Job: slide under the flank of a pull stud and lift the stud 0.5 mm against a 1 kN spring, which clamps a robot tool to its changer. It is worked by hand, greased, 500 a year.

Measure outward from the stud's axis, and up from the catch's own axis.
- Stud: 16 mm across, with a groove down to 8 mm. With the stud lifted, the groove's upper flank is a 10° cone, 1.5 mm up at the root and 2.2 mm up at the rim. The groove's floor is 3.4 mm down.
- Guide: two lined bushes, 6 mm bore, from 9 to 29 mm out. Beyond 32 mm the bore is 9 mm.
- Link: 3 mm thick with a 5.2 mm eye, on an upright 3 mm pin. The pin stands 37.1 mm out when shut and moves 6.3 mm further out to release.

The stud must then pass freely.

A flat ramp under a cone touches along a short line, and I estimate 600 MPa there. That calls for a hard skin over a tough core: 16MnCr5, turned, case hardened, then ground on the shank and ramp.

The shank is 5.96 mm, a running fit in the bushes. The 10° ramp starts 5.2 mm from the stud's axis and so works under 2.8 mm of flank; 2.8 × tan 10° gives the 0.5 mm lift. A steeper 30° lead at the tip finds the stud while it still hangs low.

Shut, the tip stops 0.4 mm short of the stud's root. Open, it stands 10.7 mm out, 2.7 mm clear of the stud. The load hangs only 2.4 mm beyond the first bush, so bending stays near 140 MPa.

The outer end grows to an 8.6 mm head, milled with a 3.3 mm slot for the link and cross-drilled for its pin.

The part in FreeCAD (millimetres):

```python
"""Catch, drawn along Z from the stud's axis: outward is +Z, and up, where the ramp looks, is -X."""

import FreeCAD as App
import Part
from FreeCAD import Vector
from math import cos, radians, sin, sqrt, tan

PLAY = 0.04  # slip and running fits, taken off the shaft
EDGE = 0.4  # lead-in on shaft ends and bores
PIN_D = 3
PIVOT_X = 54.5
STUD_D = 16
STUD_ROOT_D = 8
RAMP_ANGLE, RAMP_H, RAMP_LEAD, RAMP_LEAD_ANGLE = 10, 1.5, 0.8, 30  # its height over the catch's axis, at the stud's root
CATCH_D = 6
CATCH_HEAD_D = 8.6
CATCH_HEAD_L = 7.5
CATCH_HEAD_EDGE = 0.3
CATCH_TIP_X = 4.4
CATCH_PIN_IN = 3
CATCH_ANGLE = 2
CRANK = 5.5
CRANK_ANGLE = 182
LINK_L = 12
LINK_EYE_D = 5.2
FORK_W = 3.3


def polar(r, angle, about=(0, 0)):
    return (about[0] + r * cos(radians(angle)), about[1] + r * sin(radians(angle)))


def section(points, y=0):
    """A face in the XZ plane, or beside it at y, from its (x, z) corners."""
    corners = [Vector(x, y, z) for x, z in points]
    return Part.Face(Part.makePolygon(corners + corners[:1]))


def catch_pin_x(swing):
    """Where the catch's pin stands along its way, with the lever open by so much."""
    x, y = polar(CRANK, CRANK_ANGLE - swing - CATCH_ANGLE, polar(PIVOT_X, -CATCH_ANGLE))
    return x - sqrt(LINK_L ** 2 - y ** 2)


def ramp_h(x):
    """The height of the ramp, and of the stud's flank, over the catch's axis, so far from the stud's."""
    return RAMP_H + (x - STUD_ROOT_D / 2) * tan(radians(RAMP_ANGLE))


CATCH_PIN_X = catch_pin_x(0)
CATCH_END = CATCH_PIN_X + CATCH_PIN_IN
FORK_X = CATCH_PIN_X - LINK_EYE_D / 2 - 0.4
CATCH_R, CATCH_HEAD_R = (CATCH_D - PLAY) / 2, CATCH_HEAD_D / 2
CATCH_HEAD_X = CATCH_END - CATCH_HEAD_L
CATCH_OUTSIDE = [
    (CATCH_R - EDGE, CATCH_TIP_X),
    (CATCH_R, CATCH_TIP_X + EDGE),
    (CATCH_R, CATCH_HEAD_X),
    (CATCH_HEAD_R - CATCH_HEAD_EDGE, CATCH_HEAD_X),
    (CATCH_HEAD_R, CATCH_HEAD_X + CATCH_HEAD_EDGE),
    (CATCH_HEAD_R, CATCH_END - CATCH_HEAD_EDGE),
    (CATCH_HEAD_R - CATCH_HEAD_EDGE, CATCH_END),
]
RAMP_FROM, RAMP_TO = CATCH_TIP_X + RAMP_LEAD, STUD_D
RAMP = [(-ramp_h(RAMP_TO), RAMP_TO), (-ramp_h(RAMP_FROM), RAMP_FROM), polar(2 * RAMP_LEAD, RAMP_LEAD_ANGLE - 90, (-ramp_h(RAMP_FROM), RAMP_FROM))]

catch = section(CATCH_OUTSIDE + [(0, CATCH_END), (0, CATCH_TIP_X)]).revolve(Vector(0, 0, 0), Vector(0, 0, 1), 360)

ramp = section(RAMP + [(RAMP[0][0], RAMP[2][1])], y=-CATCH_D).extrude(Vector(0, 2 * CATCH_D, 0))
catch = catch.cut(ramp)

fork = Part.makeBox(FORK_W, 2 * CATCH_HEAD_D, CATCH_HEAD_L, Vector(-FORK_W / 2, -CATCH_HEAD_D, FORK_X))
catch = catch.cut(fork)

pin_hole = Part.makeCylinder(PIN_D / 2, 2 * CATCH_HEAD_D, Vector(-CATCH_HEAD_D, 0, CATCH_PIN_X), Vector(1, 0, 0))
catch = catch.cut(pin_hole)

result = catch.removeSplitter()
Part.show(result)
```
